Design the insulating cap that closes a small motor's can and carries its rear bearing and brush gear; a million a year. Heights count rearward from the can's rim. The can is 24.2 mm outside and 23.0 mm in the bore; over its last 1.2 mm it flares by 0.1 mm a side. Its rim has two opposite notches, 5.2 mm wide and 2.2 deep, whose 2.6 mm tabs bend inward at -1.7, and a half-round notch of 1 mm radius at 45° to them.

The bearing is 5.04 mm across, from +0.65 to +2.85, with a 4.2 mm neck up to a shoulder at +1.15. The 2.0 mm shaft runs through it to +3.8 and carries a 6.0 mm oil washer from -0.3 to +0.2, with 0.15 mm of play each way. Square to the tabs stand two terminals, 0.3 mm thick and 18.5 apart, each with a 0.12 mm spring on its inner face, held by two eyelets with 1.6 mm heads, 2.2 mm apart across the terminal. Their heads, 6.4 × 3.2 mm, centre on -2.4; their 2.7 mm lugs leave rearward and get soldered and pushed.

The host needs a rear pilot of 8.5 mm, ending at +3.5 and 8.0 over a flat, and two 2.0 mm holes 12.9 apart, in line with the tabs. Magnets end at -8.2. Rooms are damp.

One moulding in PA6 insulates, locates and holds the bearing and the brush gear; its weak side is heat, so the lugs need quick soldering. The mould parts at the shoulder on the can's rim.

A spigot, 0.02 mm a side smaller than the can, runs straight for 2.8 mm and then tapers to lead in; it centres the cap over the 1.6 mm that lie beyond the can's flare. Keys 5.0 mm wide fill the notches, and a half-round key lets the cap in one way only, so polarity can't be swapped. The tabs bend into 3 mm wide pockets with a floor under them.

The bearing's seat is 4.95 mm, +0.015/-0.06, so it still grips when the nylon is damp and warm. A moulded ridge is hot-turned over the bearing's shoulder as a 0.3 mm lip.

Each terminal and its spring stand 3 mm deep in a grooved block, 0.04 mm tighter than the pair. A push on the lug then goes into the cap and not into the brush. Outside, grooves 0.9 mm deep give room to stake the lugs, and a pip marks plus.

The model, in CadQuery:

```python
"""End cap. z = 0 is the shoulder that meets the can's rim. Before staking, the bush seat's lip stands up as a ridge."""

from math import cos, radians, sin, tan
import cadquery as cq

LEAD_IN = 0.3
CAN_D = 24.2
CAN_L = 29.2
CAN_WALL = 0.6
NOTCH_W = 5.2
NOTCH_Z = 27.0
TAB_BEND_R = 0.5
INDEX_D, INDEX_ANGLE = 2.0, 45  # notch in the rim that lets the cap in one way round only
CAN_R = CAN_D / 2
BORE_R = CAN_R - CAN_WALL
TAB_SEAT_Z = NOTCH_Z + TAB_BEND_R
BUSH_L = 2.2
BUSH_NECK_L = 0.5
TRACK_END_Z = 28.8
SLEEVE_NOSE = 0.1
SLEEVE_END_Z = TRACK_END_Z + SLEEVE_NOSE
END_PLAY = 0.3
WASHER_T = 0.3
OIL_WASHER_T = 0.5
REAR_WASHER_Z = SLEEVE_END_Z + OIL_WASHER_T
REAR_BUSH_Z = REAR_WASHER_Z + WASHER_T + END_PLAY / 2
CAP_D, CAP_T, CAP_EDGE_R = 23.8, 1.5, 0.7
GROOVE_W, GROOVE_DEPTH = 4.6, 0.9
PIP_D, PIP_H, PIP_R, PIP_ANGLE = 1.6, 0.5, 10.3, 125  # marks the plus lug
SPIGOT_L, SPIGOT_SEAT_L, SPIGOT_WALL, SPIGOT_PLAY = 4.2, 2.8, 1.0, 0.02
CAP_BOSS_D, CAP_BOSS_H, CAP_BOSS_FLAT, CAP_SHAFT_HOLE_D = 8.5, 2.0, 8.0, 2.6  # 280-frame rear pilot
CAP_SEAT_D = 4.95  # press fit for the bush
LIP_D, LIP_T = 4.3, 0.3  # hot-staked over the bush's shoulder
LIP_RIDGE_W, LIP_RIDGE_H = 0.5, 0.2  # the lip as moulded
CAP_HOLE_D, CAP_HOLE_PITCH = 2.0, 12.9
RECESS_INNER_R, RECESS_OUTER_R, RECESS_DEPTH, RECESS_BAR_W = 5.3, 8.1, 0.3, 4.0
POCKET_W, POCKET_R, POCKET_FLOOR_T, KEY_PLAY = 3.0, 8.9, 1.0, 0.2
FLOOR_FILLET, OIL_WELL_D = 0.3, 6.8
HOLDER_X, HOLDER_H, HOLDER_GRIP = 7.3, 3.0, 0.04  # grooved blocks that pinch terminal and leaf together
CHANNEL_W, CHANNEL_T = 4.1, 1.6  # room for the eyelets in each holder
DRAFT = 1
LUG_W = 2.7
LUG_T, LUG_PITCH = 0.3, 18.5
HEAD_W = 6.4
HEAD_L = 3.2
LUG_GRIP, LUG_PLAY = 0.04, 0.1  # the slot is tight across the thickness and free across the width
BRUSH_Z = 26.8
LEAF_T = 0.12
PAD_H = CAN_L - BRUSH_Z - HEAD_L / 2


def polar(radius, angle):
    return radius * cos(radians(angle)), radius * sin(radians(angle))


def half_turn(body):
    return body.rotate((0, 0, 0), (0, 0, 1), 180)


def pocket_outline(grow=0.0):
    """The two round-ended pockets for the can's tabs."""
    y = POCKET_R + POCKET_W
    return (
        cq.Workplane("XY")
        .pushPoints([(0, y), (0, -y)])
        .slot2D(2 * (POCKET_W + grow), POCKET_W + 2 * grow, 90)
    )


def terminal_room():
    """What a holder leaves free for the terminal on -X and its leaf's foot; z = 0 is the cap's shoulder."""
    back_x, mouth_z = (LUG_GRIP - LUG_PITCH - LUG_T) / 2, -PAD_H - HOLDER_H
    groove_x, slot_x = back_x + LUG_T + LEAF_T - HOLDER_GRIP, back_x + LUG_T - LUG_GRIP
    # groove with its lead-in, open on the side where the leaf leaves
    groove = (
        cq.Workplane("XZ")
        .polyline([(back_x - LEAD_IN, mouth_z), (groove_x + LEAD_IN, mouth_z), (groove_x, mouth_z + 2 * LEAD_IN),
                   (groove_x, -PAD_H), (back_x, -PAD_H), (back_x, mouth_z + 2 * LEAD_IN)])
        .close()
        .extrude(HEAD_W / 2 + LUG_PLAY, both=True)
    )
    channel = (
        cq.Workplane("XY", origin=(-LUG_PITCH / 2, 0, mouth_z))
        .box(CHANNEL_T, CHANNEL_W, HOLDER_H, centered=(True, True, False))
    )
    # slot for the lug, with its lead-in
    slot = (
        cq.Workplane("XZ")
        .polyline([(back_x - LEAD_IN, -PAD_H), (slot_x + LEAD_IN, -PAD_H), (slot_x, LEAD_IN - PAD_H), (slot_x, CAP_T),
                   (back_x, CAP_T), (back_x, LEAD_IN - PAD_H)])
        .close()
        .extrude((LUG_W + LUG_PLAY) / 2, both=True)
    )
    return groove.union(channel).union(slot)


staked = True

spigot_r, room_r = BORE_R - SPIGOT_PLAY, BORE_R - SPIGOT_WALL
floor_r = room_r - SPIGOT_L * tan(radians(DRAFT))
pocket_z = TAB_SEAT_Z - CAN_L

# rim, spigot, pilot and bush seat
boss_r, top_z, seat_z = CAP_BOSS_D / 2, CAP_T + CAP_BOSS_H, REAR_BUSH_Z + BUSH_L - CAN_L
seat_r, neck_z = CAP_SEAT_D / 2, REAR_BUSH_Z + BUSH_NECK_L - CAN_L
well_z = neck_z - LIP_T
if staked:
    lip = [(seat_r, neck_z), (LIP_D / 2, neck_z), (LIP_D / 2, well_z)]
else:
    lip = [(seat_r, well_z), (seat_r + LIP_RIDGE_W / 2, well_z - LIP_RIDGE_H),
           (seat_r + LIP_RIDGE_W, well_z - LIP_RIDGE_H), (seat_r + LIP_RIDGE_W, well_z)]
section = (
    cq.Sketch()
    .polygon([(room_r, -SPIGOT_L), (spigot_r - LEAD_IN, -SPIGOT_L), (spigot_r, -SPIGOT_SEAT_L), (spigot_r, 0),
              (CAP_D / 2, 0), (CAP_D / 2, CAP_T), (boss_r, CAP_T), (boss_r, top_z - LEAD_IN), (boss_r - LEAD_IN, top_z),
              (CAP_SHAFT_HOLE_D / 2, top_z), (CAP_SHAFT_HOLE_D / 2, seat_z), (seat_r, seat_z), *lip,
              (OIL_WELL_D / 2, well_z), (OIL_WELL_D / 2, 0), (floor_r, 0), (room_r, -SPIGOT_L)])
    .vertices(cq.selectors.NearestToPointSelector((floor_r, 0, 0)))
    .fillet(FLOOR_FILLET)
    .reset()
    .vertices(cq.selectors.NearestToPointSelector((CAP_D / 2, CAP_T, 0)))
    .fillet(CAP_EDGE_R)
    .reset()
)
cap = cq.Workplane("XZ").placeSketch(section).revolve(360, (0, 0, 0), (0, 1, 0))
cap = cap.cut(
    cq.Workplane("XY", origin=(0, CAP_BOSS_FLAT - boss_r, CAP_T))
    .box(CAP_BOSS_D, CAP_BOSS_D, CAP_BOSS_H, centered=(True, False, False))
)

# keys that fill the can's notches
keys = (
    cq.Sketch()
    .circle(CAP_D / 2)
    .circle(spigot_r - LEAD_IN, mode="s")
    .rect(NOTCH_W - KEY_PLAY, CAN_D, mode="i")
)
cap = cap.union(cq.Workplane("XY").placeSketch(keys).extrude(pocket_z))
index_key = (
    cq.Workplane("YZ")
    .workplane(offset=spigot_r - LEAD_IN)
    .circle((INDEX_D - KEY_PLAY) / 2)
    .extrude(SPIGOT_WALL)
    .rotate((0, 0, 0), (0, 0, 1), INDEX_ANGLE)
    .intersect(cq.Workplane("XY").circle(CAP_D / 2).extrude(-INDEX_D))
)
cap = cap.union(index_key)

# walled pockets for the tabs
pocket_walls = (
    pocket_outline(SPIGOT_WALL)
    .extrude(pocket_z - POCKET_FLOOR_T)
    .intersect(cq.Workplane("XY").circle(spigot_r - LEAD_IN).extrude(-SPIGOT_L))
)
pockets = pocket_outline().extrude(CAP_T - pocket_z, taper=-DRAFT).translate((0, 0, pocket_z))
bend_room = (
    cq.Workplane("XZ")
    .polyline([(BORE_R - TAB_BEND_R, pocket_z), (BORE_R, pocket_z - TAB_BEND_R), (BORE_R, pocket_z)])
    .close()
    .revolve(360, (0, 0, 0), (0, 1, 0))
    .intersect(cq.Workplane("XY").box(POCKET_W, 2 * CAN_D, CAN_L))
)
cap = cap.union(pocket_walls).cut(pockets).cut(bend_room)

# terminal holders inside, lug grooves outside, and the slots between them
holder = (
    cq.Workplane("XY")
    .moveTo(HOLDER_X + CAN_R / 2, SPIGOT_WALL / 2)
    .rect(CAN_R, HEAD_W + SPIGOT_WALL)
    .extrude(-PAD_H - HOLDER_H, taper=DRAFT)
    .intersect(cq.Workplane("XY").circle(room_r + LEAD_IN).extrude(-SPIGOT_L))
)
cap = cap.union(holder).union(half_turn(holder))
grooves = cq.Sketch().rect(CAN_D, GROOVE_W).circle(RECESS_OUTER_R, mode="s")
cap = cap.cut(cq.Workplane("XY", origin=(0, 0, CAP_T)).placeSketch(grooves).extrude(-GROOVE_DEPTH))
room = terminal_room()
cap = cap.cut(room).cut(half_turn(room))

# shallow arcs and two holes in the rear face
recess = (
    cq.Sketch()
    .circle(RECESS_OUTER_R)
    .circle(RECESS_INNER_R, mode="s")
    .rect(RECESS_BAR_W, CAN_D, mode="s")
)
cap = cap.cut(cq.Workplane("XY", origin=(0, 0, CAP_T)).placeSketch(recess).extrude(-RECESS_DEPTH))
cap = cap.cut(
    cq.Workplane("XY")
    .pushPoints([(0, CAP_HOLE_PITCH / 2), (0, -CAP_HOLE_PITCH / 2)])
    .circle(CAP_HOLE_D / 2)
    .extrude(SPIGOT_L, both=True)
)

# polarity pip
pip = cq.Solid.makeCone(PIP_D / 2, PIP_D / 2 - LEAD_IN, PIP_H, pnt=cq.Vector(*polar(PIP_R, PIP_ANGLE), CAP_T))
cap = cap.union(cq.Workplane(obj=pip))

result = cap
```
